At its front, a 25 kg battery pack hangs on a car's cross member by two feet. This bracket joins the right foot to the pack's side. Sizes start at the lower of its two threads, on the face of the pack's wall.

- Wall: flat and upright, with two M6 threads, one 26 mm above the other. From 29 mm to the right, a bead stands 1.8 mm proud.
- Foot: a steel plate whose flat underside lies 64.7 mm up. Its rear edge is 3 to 9 mm from the wall.
- The foot's bolt to the car: 37 mm out from the wall and 3 mm to the right.
- Load at that bolt: a quarter of the pack, 25 x 9.81 / 4 = 61 N at rest. Road shocks come on top and are to be tested.
- The car's floor is 23 mm below the lower thread.
- 200,000 a year are needed.

The load hangs 37 mm in front of the wall, so this part is an angle that works in bending. I press it from 1.9 mm S355, which is strong for its weight and welds well to the foot.

The upright is bolted flat to the wall through two 6.6 mm holes. At the top it turns outward into a lip that reaches 21 mm from the wall. Past the bend, 16 mm of the lip is flat and carries the foot.

Both side edges of the upright step outward by 4 mm. That gives the thin plate depth against bending, and lifts the right edge over the wall's bead.

At rest the moment is 61 N x 36 mm = 2.2 N m. Counted as a flat strip 77 mm wide, less one bolt hole, the upright has a section modulus of 70.4 x 1.9² / 6 = 42 mm³. That makes 52 MPa, about a seventh of the yield strength, and the rest is there for road shocks.

The model, in CadQuery:

```python
"""Right bracket, placed as in the pack: the lower thread is at x = 282, z = 23 on the wall's face at y = -156.21.
X points to the right, Z up and -Y out from the wall."""

import math
import cadquery as cq

M6_CLEAR = 6.6
BAY_T = 1.21
BRACKET_T = 1.9
FOOT_T = 2.28
EASE = 0.42  # share of a pressed ramp over which it rounds off
SEAT_Y = 155  # the wall's face lies BAY_T further out
BAY_BOLTS = [(282, 23), (282, 49)]  # x, z
FOOT_TOP = 90
BRACKET_LIP = -177
RIGHT_BRACKET = {"seat": (258, 309, -SEAT_Y - BAY_T), "bottom": 14, "bolts": BAY_BOLTS}
FLANK_W, FLANK_LAND, FLANK_FLARE = 13, 2, 4

UNDER = FOOT_TOP - FOOT_T - BRACKET_T
BEND_R = BRACKET_T + 1
BEND_Z = UNDER - BEND_R  # where the wall runs into the bend
FUZZ = 1e-3


def strip(x, length, face, bottom):
    """A straight length of the sheet, its wall's inner face at y = face."""
    return (
        cq.Workplane("YZ", origin=(x, 0, 0))
        .moveTo(face, bottom)
        .lineTo(face, BEND_Z)
        .tangentArcPoint((face - BEND_R, UNDER), relative=False)
        .lineTo(BRACKET_LIP, UNDER)
        .lineTo(BRACKET_LIP, UNDER + BRACKET_T)
        .lineTo(face - BEND_R, UNDER + BRACKET_T)
        .tangentArcPoint((face + BRACKET_T, BEND_Z), relative=False)
        .lineTo(face + BRACKET_T, bottom)
        .close()
        .extrude(length)
    )


def bend(left, y, depth):
    """One face of the bend where the left flank runs into the seat in an S-curve."""
    start = left - FLANK_W + FLANK_LAND
    ease = EASE * (left - start)
    slope = math.atan2(FLANK_FLARE, left - start - ease)
    rows = []
    for angle in range(0, 91, 5):
        c, s = math.cos(math.radians(angle)), math.sin(math.radians(angle))
        near = y - BRACKET_T - BEND_R + (BEND_R + depth) * c
        far = near - FLANK_FLARE
        z = BEND_Z + (BEND_R + depth) * s
        # keeps the sheet's thickness on the slope
        lag = 4 / 3 * depth * math.tan(slope / 2) * (1 + c - s) / 2
        controls = [(start, far), (start + ease - lag, far), (left - ease - lag, near), (left, near)]
        row = cq.Edge.makeBezier([cq.Vector(u, v, z) for u, v in controls])
        rows.append(row.positions([i / 20 for i in range(21)], mode="parameter"))
    return cq.Face.makeSplineApprox(rows, tol=1e-4, minDeg=3, maxDeg=6)


def flat(*edges):
    return cq.Face.makeFromWires(cq.Wire.assembleEdges(edges))


def ends(edge):
    """The ends of an edge, from low x to high x."""
    return sorted((v.Center() for v in edge.Vertices()), key=lambda p: p.x)


def ramp(left, y, bottom):
    """The sheet between the left flank's land and the seat."""
    line = cq.Edge.makeLine
    bends = [bend(left, y, depth) for depth in (0, BRACKET_T)]
    lows, highs, starts, stops = [
        [cq.Workplane(obj=face).edges(side).val() for face in bends] for side in ("<Z", ">Z", "<X", ">X")
    ]
    feet = [ends(edge) for edge in highs]
    lips = [[cq.Vector(p.x, BRACKET_LIP, p.z) for p in foot] for foot in feet]
    across = [line(p, q) for p, q in zip(ends(lows[0]), ends(lows[1]))]

    top_of_wall = flat(lows[0], across[1], lows[1], across[0])
    faces = [*bends, top_of_wall]
    for high, foot, lip in zip(highs, feet, lips):
        faces.append(flat(high, line(foot[1], lip[1]), line(lip[1], lip[0]), line(lip[0], foot[0])))
    for k, (under, over) in enumerate((starts, stops)):
        faces.append(
            flat(
                under,
                line(feet[0][k], lips[0][k]),
                line(lips[0][k], lips[1][k]),
                line(lips[1][k], feet[1][k]),
                over,
                across[k],
            )
        )
    faces.append(cq.Face.makeFromWires(cq.Wire.makePolygon([*lips[0], *lips[1][::-1]], close=True)))

    foot = cq.Solid.makeSolid(cq.Shell.makeShell(faces))
    wall = cq.Solid.extrudeLinear(top_of_wall, cq.Vector(0, 0, bottom - BEND_Z))
    return cq.Workplane(obj=foot).union(cq.Workplane(obj=wall))


def bracket(seat, bottom, bolts):
    left, right, y = seat
    face = y - BRACKET_T
    flank = ramp(left, y, bottom).union(
        strip(left - FLANK_W, FLANK_LAND, face - FLANK_FLARE, bottom), tol=FUZZ
    )
    holes = (
        cq.Workplane("XZ", origin=(0, y, 0))
        .pushPoints(bolts)
        .circle(M6_CLEAR / 2)
        .extrude(BRACKET_T)
    )
    return (
        strip(left, right - left, face, bottom)
        .union(flank, tol=FUZZ)
        .union(flank.mirror("YZ", ((left + right) / 2, 0, 0)), tol=FUZZ)
        .cut(holes)
    )


result = bracket(**RIGHT_BRACKET)
```
